The last piece of each robot finger is a hard tip behind a soft pad, fixed rigidly to the bone below.

Take the centre of that joint as datum, with z toward the tip's end, x toward the pad and y across, in mm. The lower bone is 14 wide and about 12.4 deep. Its skin ends along (-5.8,-1.5), (-4,-3.6), (3,-1.4), and a tongue 8.6 wide goes on. The tongue starts at x = -5.2, is open to the pad side and reaches z = 3. It has two 1.5 mm cross holes, at (x,z) = (-3.2,-0.8) and (2.2,0.9).

The silicone pad is bonded on. Its back runs from (5,4.4) through (0,8.5) to (-3.8,20.7) and on over the tip's end toward (-7.5,21.4), and it has a peg 5 wide, from z = 10 to 15, reaching back to x = -4.4. At worst the tip presses with 14 N at z = 16. It may reach z = 25. Indoor use, 8,000 a year.

The tip is a small rounded shape with one socket and a bed for the pad, both open toward the pad side. An A380 die casting forms it between two die halves that part along its widest line. It is painted afterwards.

The socket is 9 mm wide for the 8.6 mm tongue. That leaves about 2.5 mm of wall at the sides, 1.8 mm behind and 1.1 mm at the rounded corners between them. Two 12 mm spring pins through tip and tongue hold it. The load turns the tip with 14 × 16 = 224 N mm, and the pins are 5.7 mm apart, so each takes about 40 N. The curved sides are 13.5 to 13.8 mm apart there, so the pins end 0.8 to 0.9 mm below each side. Their holes are drilled in a jig.

The pad's bed follows its back, and a pocket with 0.05 mm of play takes the peg, so the pad finds its place while the glue sets. The tip narrows to a blunt end at about 21 mm, and the pad wraps over it to 21.9 mm.

CAD program (CadQuery, mm):

```python
"""Fingertip."""

import math
import cadquery as cq

DRAFT = 1.0
SLOPE = math.tan(math.radians(DRAFT))
ROLL_PIN = 1.5
KEY_PLAY = 0.05
TIP_SKIN = [(-5, 7, -7.3, 5.6, 3.6, -1), (3, 7, -7, 6, 3.3, -1), (9, 6.9, -6.8, 5, 2.9, -1.6), (15, 6.2, -6.6, 2.6, 2.5, -2.8),
            (19, 4.8, -6.3, 0, 2.2, -3.7), (21, 3, -5.7, -2, 2, -4.1), (21.9, 0.8, -4.7, -3.7, 2, -4.2)]
TIP_RIM = [(-9, -1.2), (-5.8, -1.4), (-4, -3.5, 2), (3, -1.3), (9, 0.8)]
TIP_PINS, TIP_SOCKET = [(-3.2, -0.8), (2.2, 0.9)], (-5.3, 4.5, 3.2)  # socket: floor, half width, end
TIP_PAD = [(10, 3.6), (5, 4.4), (0, 8.5, 3), (-3.8, 20.7, 1), (-7.5, 21.4), (-7.5, 23), (10, 23)]


def side(corners):
    """A block across the finger, its outline through corners (x, z) or (x, z, radius)."""
    block = cq.Workplane("XZ", origin=(0, 12, 0)).polyline([c[:2] for c in corners]).close().extrude(24)
    for x, z, r in [c for c in corners if len(c) == 3]:
        block = block.edges(cq.selectors.NearestToPointSelector((x, 0, z))).fillet(r)
    return block


def drafted(x0, x1, half, z0, z1, grow=1):
    """A block with draft along X: it has these sizes at x = 0 and widens toward +X."""
    d0, d1 = grow * SLOPE * x0, grow * SLOPE * x1
    return (
        cq.Workplane("YZ", origin=(x0, 0, (z0 + z1) / 2))
        .rect(2 * (half + d0), z1 - z0 + 2 * d0)
        .workplane(offset=x1 - x0)
        .rect(2 * (half + d1), z1 - z0 + 2 * d1)
        .loft(ruled=True)
    )


def even(rows, count, sizes):
    """Rows at even steps, on curves that pass through the given ones and never overshoot them."""
    steps = [math.hypot(b[0] - a[0], max(abs(v - u) for u, v in zip(a[1:sizes], b[1:sizes]))) for a, b in zip(rows, rows[1:])]
    rates = [[(v - u) / h for u, v in zip(a, b)] for a, b, h in zip(rows, rows[1:], steps)]
    slopes = [rates[0], *([2 * p * q / (p + q) if p * q > 0 else 0 for p, q in zip(a, b)] for a, b in zip(rates, rates[1:])), rates[-1]]
    out = []
    for i in range(count):
        s, k = i * sum(steps) / (count - 1), 0
        while k < len(steps) - 1 and s > steps[k]:
            s, k = s - steps[k], k + 1
        t, h = s / steps[k], steps[k]
        out.append([(1 + 2 * t) * (1 - t) ** 2 * a + t * (1 - t) ** 2 * h * p + t * t * (3 - 2 * t) * b + t * t * (t - 1) * h * q
                    for a, b, p, q in zip(rows[k], rows[k + 1], slopes[k], slopes[k + 1])])
    return out


def arch(z, half, foot, crown, full, spans=12, slope=1.5 * SLOPE):
    """Half a section: from +half over the crown to -half, leaning in from its foot by 1.5 times the draft."""
    high = crown - foot
    lean = slope * abs(high)
    turns = [k * math.pi / 400 for k in range(401)]
    rise = [math.sin(t) ** (2 / full) if 0 < k < 400 else 0 for k, t in enumerate(turns)]
    fine = [(foot + high * r, (half - lean * r) * math.copysign(abs(math.cos(t)) ** (2 / full), math.cos(t))) for t, r in zip(turns, rise)]
    run = [0]
    for a, b in zip(fine, fine[1:]):
        run.append(run[-1] + math.dist(a, b))
    stops = [run[-1] * k / spans for k in range(1, spans)]
    spots = [(sum(r <= s for r in run) - 1, s) for s in stops]
    points = [fine[0], *([a + (b - a) * (s - run[i]) / (run[i + 1] - run[i]) for a, b in zip(fine[i], fine[i + 1])] for i, s in spots), fine[-1]]
    points = [cq.Vector(u, v, z) for u, v in points]
    ends = [cq.Vector(s * high, -lean, 0).normalized() * (run[-1] / spans) for s in (1, -1)]
    return cq.Edge.makeSpline(points, tangents=ends, parameters=list(range(spans + 1)), scale=False)


def limb(rows):
    """The skin of a finger segment."""
    sections = [cq.Wire.assembleEdges([arch(z, half, mid, x, full) for x in (palm, back)])
                for z, half, back, palm, full, mid in even(rows, 3 * len(rows) - 3, 4)]
    return cq.Workplane(obj=cq.Solid.makeLoft(sections))


def tip_socket(socket):
    floor, half, end = socket
    return drafted(floor, 14, half, -12, end, 0.6)


def tip_key(play=0):
    """The peg of a tip pad, or its pocket."""
    return drafted(-4.4 - play, 3, 2.5 + play, 10 - play, 15 + play)


rim = TIP_RIM
pins = cq.Workplane("XZ", origin=(0, 7.5, 0)).pushPoints(TIP_PINS).circle(ROLL_PIN / 2).extrude(15)

result = (
    limb(TIP_SKIN)
    .intersect(side([*rim, (rim[-1][0], 40), (rim[0][0], 40)]))
    .cut(side(TIP_PAD))
    .cut(tip_socket(TIP_SOCKET))
    .cut(tip_key(KEY_PLAY))
    .cut(pins)
)
```
